A toy puppy walks because each paw stands on a small wheel that can roll forward but not back. This is the wheel without its tyre.

- Tyre: a rubber O-ring, 7 mm inside with a 2 mm cord. It alone may touch the floor, and it must not creep.
- Paw: a hollow 11.6 mm across and 6.1 mm wide, centred on the wheel. On both sides follow plain slots, 2.85 mm high, in ABS, for whatever the wheel turns on; they run dry.
- Pawl: a nylon hook 1.3 mm wide, centred 2.2 mm to one side of the wheel's middle plane. It presses inward to a radius of 4 mm, and its tip is 0.2 mm long with a 40 degree back. It brings its own direction.
- Rolling back by more than 2 mm before it locks would waste the step.
- The lock holds about 1 N at the tyre.
- Assemblers must not have to look which way round it goes.
- 400,000 a year, four in each toy.

It runs dry in ABS, so I mould it in acetal, with its axle in one piece: 2.5 mm thick and 10.4 mm long, with chamfered ends.

The O-ring sits on a core of 7.2 mm, which stretches it by 3% so that it grips. On each side of it stands a ratchet wheel of 9 mm. The tyre is 11 mm across, so the teeth stay 1 mm off the floor, and the two wheels also keep the ring in its place.

Twenty notches, 0.5 mm deep, mean that the puppy rolls back by at most 11 x π / 20 = 1.7 mm before the hook catches. The notches are symmetrical, since the hook decides the direction. Only one ratchet is used in any paw; the second makes the roller alike both ways round, so it can't be put in wrongly.

The hub is cored from both sides round the axle, which keeps the walls even and the piece round. Two slides form the groove for the tyre.

CAD program (FreeCAD, mm):

```python
"""Roller. The tyre sits between two ratchet wheels, which stay clear of the floor; it is alike both ways round. Its axis is z"""

import FreeCAD as App
import Part
from FreeCAD import Vector

ROLLER_D, TYRE_CORD, ROLLER_W, AXLE_D, AXLE_LENGTH = 11, 2, 5.8, 2.5, 10.4  # over its tyre, an O-ring 7 x 2
RATCHET_D, RATCHET_TEETH, NOTCH = 9, 20, (0.85, 0.75, 0.5)  # notch: mouth, floor, depth

r, (mouth, floor, depth) = RATCHET_D / 2, NOTCH
O, Z = Vector(0, 0, 0), Vector(0, 0, 1)

wheel_w = (ROLLER_W - TYRE_CORD) / 2
wheel = Part.makeCylinder(r, wheel_w, Vector(0, 0, TYRE_CORD / 2))
outline = [(r + 1, mouth / 2), (r, mouth / 2), (r - depth, floor / 2),
           (r - depth, -floor / 2), (r, -mouth / 2), (r + 1, -mouth / 2)]  # runs out past the rim
points = [Vector(x, y, TYRE_CORD / 2) for x, y in outline]
notch = Part.Face(Part.makePolygon(points + points[:1])).extrude(Z * wheel_w)
wheel = wheel.cut([notch.rotated(O, Z, k * 360 / RATCHET_TEETH) for k in range(RATCHET_TEETH)])

roller = Part.makeCylinder(ROLLER_D / 2 - TYRE_CORD + 0.1, TYRE_CORD, Vector(0, 0, -TYRE_CORD / 2))  # stretches the tyre by 3%
roller = roller.fuse([wheel, wheel.mirror(O, Z)])

core_h = ROLLER_W / 2 - 0.6
core = Part.makeCone(2.4, 2.5, core_h, Vector(0, 0, 0.6))  # cores the hub
core = core.cut(Part.makeCylinder(AXLE_D / 2, core_h, Vector(0, 0, 0.6)))
roller = roller.cut([core, core.mirror(O, Z)])

axle = Part.makeCylinder(AXLE_D / 2, AXLE_LENGTH, Vector(0, 0, -AXLE_LENGTH / 2))
axle = axle.makeChamfer(0.5, [e for e in axle.Edges if isinstance(e.Curve, Part.Circle)])

result = roller.fuse(axle)
Part.show(result)
```
